At the tail of a quadcopter, one bracket holds the video antenna and the hinge of a GPS tray. Datum: z = 0 is the bracket's lower rest, y runs to the nose, in mm.

- It slides over two posts, 5 across, at (±16, -128). Soft sleeves press up on it from z = 0; the deck closes the posts at z = 16.5 and ends at y = -132, with a notch in the middle of its tail, 24 wide there and narrowing to 8 at y = -122.5.
- Antenna stem: 3 to 3.5 across, pushed in from above, held by grip alone. Its lead comes from below and in front and can't be threaded through a closed hole.
- Tray hinge: M2 pivot along x at y = -155.7, z = -0.1. The tray's two lugs, of radius 3, are 5.2 apart. Its flat back lies 3.4 from the pivot's axis.
- The tray's floor turns from 9° to 84° from level, and this bracket must stop it at both ends.
- A finger may push the tray with 30 N, 21.5 from the pivot.
- 300 a year; avoid tooling.

With no tooling wanted and a shape that no simple mould would release, PA12 powder printing suits. The bracket is printed standing, so that its two sleeves come out round; they are bored 5.3 for the 5 mm posts and fill the 16.5 up to the deck.

A bridge joins the sleeves in two layers, 7 and 5 high, with a 4.5 gap between them. The sleeves close this gap at both ends, so the antenna's lead can't be laid through it: it is laid between the posts before the bracket slides on, and runs under the lower layer and up beside the neck. The antenna tube leans back 20°. A 1.5 slit along its back lets the lead in sideways, and a 0.7 split down its front makes two springy jaws. Ribs in the jaws close the 3.6 bore to 2.6, so that they grip a 3 mm stem.

Behind, a neck ends in a tongue 5 wide, with 0.1 a side to the lugs until the screw draws them in. Its flats meet the tray's back at 9° and 84°. If the neck's underside started at z = 0 at y = -138, its root would be 6.3 deep, and the 30 N push would put about 32 MPa in it where only 29 is allowed. So the underside starts 1 mm lower, at z = -1. The root is then about 7 deep, and the stress about 26 MPa. The foot of the tube's slit nicks the neck's top here, which brings the pressed side to about 28 MPa, still within the 29. The push still needs a test.

The part in build123d (millimetres):

```python
"""Antenna seat."""

from math import cos, radians, sin
from build123d import *

pad_t = 3
bottom_t = 3
standoff_d, standoff_l = 5, 35
belly_z = 1.5  # the craft's belly is this far off the floor, from which pivot_z, seat_z and deck_z are counted; the part itself is drawn from its lower rest
bottom_z = belly_z + pad_t
arm_z = bottom_z + bottom_t
deck_z = arm_z + standoff_l
sides = (1, -1)  # right, left
m2_clear = 2.2
sleeve_d, sleeve_bore = 8.2, standoff_d + 0.3
lead_in = 0.4
tail_posts = (16, -128)
cage_h = 18.5
seat_z = arm_z + cage_h
seat_h = deck_z - seat_z
seat_apex_y, seat_post_d = -138, 7
seat_bridge = [(0, -135, 8), (14, -126.5), (16.5, -130.5), (2.5, -142, 3)]
seat_gap_z, seat_gap_h = 7, 4.5
tube_d, tube_bore, tube_slit = 7.8, 3.6, 1.5
tube_split, tube_split_l = 0.7, 17  # down the front: it makes the tube two springy jaws
tube_grip, tube_rib_w, tube_rib = 2.6, 1.6, (0.3, 2, 3, 5)  # a ramped rib in each jaw, below the mouth, grips stems of 3 to 3.5
tube_lean, tube_l, tube_foot_y = 20, 18.3, -139.2
tube_root = 5.5
tube_blend = [(0, -tube_root), (15, -tube_root), (15, -4.5), (3.8, 0.5, 5), (3.8, 10), (0, 10)]  # radius and height, about the tube's axis
pivot_y, pivot_z = -155.7, 25.9
neck_h, neck_drop, neck_heel = 6, 1, 8  # the drop below the lower rest deepens the neck's root; the heel is the tray's lower stop
tongue_w = 5
lug_r = 3
pivot_play = 0.1  # each side, until the screw draws the lugs in
tray_tilt = 54
tray_back, tray_top = lug_r + 0.4, 4.5  # from the pivot to the tray's back and to its upper wall
tray_raise, tray_lower = 45, 30  # its travel each way


def pairs(*points):
    """Each point and its twin on the left side."""
    return [(side * x, y) for x, y in points for side in sides]


def about_y(half):
    """The corners of an outline that is symmetric about the Y axis, from its right half."""
    return [*half, *[(-x, *rest) for x, *rest in reversed(half) if x]]


def outline(corners, radius=0):
    """A face through corners (x, y) or (x, y, radius)."""
    if sum(a[0] * b[1] - b[0] * a[1] for a, b in zip(corners, corners[1:] + corners[:1])) < 0:
        corners = corners[::-1]
    with BuildSketch(mode=Mode.PRIVATE) as sketch:
        with BuildLine():
            FilletPolyline(*[corner[:2] for corner in corners], radius=[(*corner, radius)[2] for corner in corners], close=True)
        make_face()
    return sketch.sketch


def holes(d, places):
    with BuildSketch(mode=Mode.PRIVATE) as sketch:
        with Locations(*places):
            Circle(d / 2)
    return sketch.sketch


def openings(corners, radius):
    """An opening and its twin on the left side."""
    return [outline([(side * x, y) for x, y in corners], radius) for side in sides]


def sleeve_mouths(part, bore=sleeve_bore):
    """The lower rims of the bores that slide over the tail posts."""
    return part.edges().filter_by(GeomType.CIRCLE).filter_by(lambda edge: abs(2 * edge.radius - bore) < 0.01).group_by(Axis.Z)[0]


pivot = (pivot_y, pivot_z - seat_z)
tube = Plane((0, tube_foot_y, seat_h), x_dir=(1, 0, 0), z_dir=(0, -sin(radians(tube_lean)), cos(radians(tube_lean))))
bridge = outline(about_y(seat_bridge))

def on_tray(tilt, along, out):
    a = radians(tilt)
    return pivot[0] + along * cos(a) - out * sin(a), pivot[1] + along * sin(a) + out * cos(a)

raised, lowered = tray_tilt - tray_raise, tray_tilt + tray_lower
upper_z = seat_gap_z + seat_gap_h
with BuildPart() as seat:
    with BuildSketch(Plane(tube.origin, x_dir=tube.x_dir, z_dir=-tube.y_dir)):  # the blend at the tube's foot
        add(outline(tube_blend))
    revolve(axis=Axis(tube.origin, tube.z_dir))
    with BuildSketch(Plane.XY.offset(upper_z)) as upper:
        add(bridge)
    extrude(amount=tube_l, mode=Mode.INTERSECT)
    extrude(upper.sketch, seat_h - upper_z)
    extrude(bridge, seat_gap_z)
    with BuildSketch():
        add([holes(sleeve_d, pairs(tail_posts)), holes(seat_post_d, [(0, seat_apex_y)])])
    extrude(amount=seat_h)
    with BuildSketch(tube.offset(-tube_root)):
        Circle(tube_d / 2)
    extrude(amount=tube_root + tube_l)
    with BuildSketch(Plane.YZ):  # neck and tongue, with a stop for each end of the tray's travel
        add(outline([(seat_apex_y, -neck_drop), (seat_apex_y, neck_h), on_tray(raised, tray_top, tray_back), on_tray(raised, 0, lug_r - pivot_play), on_tray(lowered, 0, lug_r - pivot_play),
                     on_tray(lowered, -neck_heel, tray_back), on_tray(lowered, -neck_heel, lug_r / 2), on_tray(lowered, -lug_r, -lug_r)]))
        with Locations(pivot):
            Circle(lug_r)
            Circle(m2_clear / 2, mode=Mode.SUBTRACT)
    extrude(amount=tongue_w / 2, both=True)
    with BuildSketch(tube.offset(tube_l)):  # the antenna's lead goes in through the slit, and its stem from above
        Circle(tube_bore / 2)
        Rectangle(tube_slit, tube_d, align=(Align.CENTER, Align.MAX))
    extrude(amount=-tube_l - tube_root - seat_gap_h, mode=Mode.SUBTRACT)
    with BuildSketch(tube.offset(tube_l)):
        Rectangle(tube_split, tube_d, align=(Align.CENTER, Align.MIN))
    extrude(amount=-tube_split_l, mode=Mode.SUBTRACT)
    with BuildSketch(Plane(tube.origin, x_dir=tube.x_dir, z_dir=-tube.y_dir)):
        add(openings([(across / 2, tube_l - down) for across, down in zip((tube_bore, tube_grip, tube_grip, tube_bore), tube_rib)], 0))
    extrude(amount=tube_rib_w / 2, both=True)
    with Locations((0, seat_apex_y, seat_gap_z)):  # opens the post's front into the gap
        Box(tube_bore, seat_post_d, seat_gap_h, align=(Align.CENTER, Align.MIN, Align.MIN), mode=Mode.SUBTRACT)
    extrude(holes(sleeve_bore, pairs(tail_posts)), deck_z, mode=Mode.SUBTRACT)
    chamfer(sleeve_mouths(seat), lead_in)

result = seat.part
```
